Prizes of 80 g drop about 1.1 m down a chute and come to rest in a bin, where players feel for them by hand. This is the bin's floor. It closes three walls of 0.8 mm steel.

Take the outer face of the left wall as x = 0 and the door's inner face as y = 0:
- the right wall's outer face is at x = 185
- the back wall's outer face is at y = 289.8
- the door swings, so stay at least 1 mm clear of it
- a rib on the door fills the front left corner, to x = 19 and y = 14; clear it by 1 mm or more

No fingertip may meet a cut edge at the foot of the walls. We build 500 machines a year.

Fingers sweep along the foot of the walls, so the joint has to turn its edges away from them. I make the floor a shallow tray whose 14 mm flanges stand outside the left, right and back walls. The flanges' cut edges are then out of reach, and each lap gives room for spot welds.

An 80 g prize falling 1.1 m brings under 1 J, so 0.8 mm DC01 is enough, the same as the walls it is welded to. It is laser cut, folded and powder coated after welding.

The tray is 186.6 mm wide and 288.6 deep. Its front edge stops 2 mm short of the door and has no flange. A notch in the front left corner clears the door's rib by 2 mm at the side and 1.5 mm behind. A fingertip that feels along the door can touch the front edge and the notch, and left as cut they would be sharp. So the laser rounds the notch's two corners to 2 mm in plan, and these edges are rounded to 0.3 mm above and below before the tray is welded and coated. That leaves 0.2 mm of the sheet's 0.8 flat between the two roundings.

The part in CadQuery (millimetres):

```python
"""Bin floor. A tray with its flanges outside the walls and its edges at the door rounded, so that a hand meets no sharp edge.

Here the left wall's outer face is at x = -195, the door's inner face at y = -279, and the tray's underside at z = 0.
"""

import cadquery as cq

CHUTE_T = 0.8
HY = 280
CHUTE_LEFT = -195
BIN_RIGHT = -10
CHUTE_REAR = -78
CHUTE_TAB = 14
BIN_REAR = 10
COLLAR_Y = -277
RIB_NOTCH = (-174, -263.5)

BIN_W = BIN_RIGHT - CHUTE_LEFT
BEND = 2 * CHUTE_T  # outside radius of the folds; the inside radius is CHUTE_T

left, right, rear = CHUTE_LEFT - CHUTE_T, BIN_RIGHT + CHUTE_T, BIN_REAR + 2 * CHUTE_T

# floor with the left and right flanges
tray = (
    cq.Workplane("XZ", origin=(0, BIN_REAR, 0))
    .moveTo(left, CHUTE_TAB)
    .lineTo(left, BEND)
    .tangentArcPoint((left + BEND, 0), relative=False)
    .lineTo(right - BEND, 0)
    .tangentArcPoint((right, BEND), relative=False)
    .lineTo(right, CHUTE_TAB)
    .lineTo(right - CHUTE_T, CHUTE_TAB)
    .lineTo(right - CHUTE_T, BEND)
    .tangentArcPoint((right - BEND, CHUTE_T), relative=False)
    .lineTo(left + BEND, CHUTE_T)
    .tangentArcPoint((left + CHUTE_T, BEND), relative=False)
    .lineTo(left + CHUTE_T, CHUTE_TAB)
    .close()
    .extrude(BIN_REAR - COLLAR_Y)
)

# rear flange
rear_flange = (
    cq.Workplane("YZ", origin=(CHUTE_LEFT + CHUTE_T, 0, 0))
    .moveTo(CHUTE_REAR, 0)
    .lineTo(rear - BEND, 0)
    .tangentArcPoint((rear, BEND), relative=False)
    .lineTo(rear, CHUTE_TAB)
    .lineTo(rear - CHUTE_T, CHUTE_TAB)
    .lineTo(rear - CHUTE_T, BEND)
    .tangentArcPoint((rear - BEND, CHUTE_T), relative=False)
    .lineTo(CHUTE_REAR, CHUTE_T)
    .close()
    .extrude(BIN_W - 2 * CHUTE_T)
)

rib_notch = (
    cq.Workplane("XY")
    .box(RIB_NOTCH[0] - (CHUTE_LEFT - 5), RIB_NOTCH[1] + HY, 2 * CHUTE_TAB, centered=False)
    .translate((CHUTE_LEFT - 5, -HY, -CHUTE_TAB))
)

part = tray.union(rear_flange).cut(rib_notch)

# the notch's corners in plan
part = (
    part.edges("|Z")
    .edges(cq.selectors.BoxSelector(
        (RIB_NOTCH[0] - 1, COLLAR_Y - 1, -1),
        (RIB_NOTCH[0] + 1, RIB_NOTCH[1] + 1, CHUTE_T + 1),
    ))
    .fillet(2)
)

# runs on along the notch and up the flanges' front ends
part = (
    part.edges("|X")
    .edges(cq.selectors.BoxSelector(
        (RIB_NOTCH[0], COLLAR_Y - 1, -1),
        (right, COLLAR_Y + 1, CHUTE_T + 1),
    ))
    .fillet(0.3)
)

result = part
```
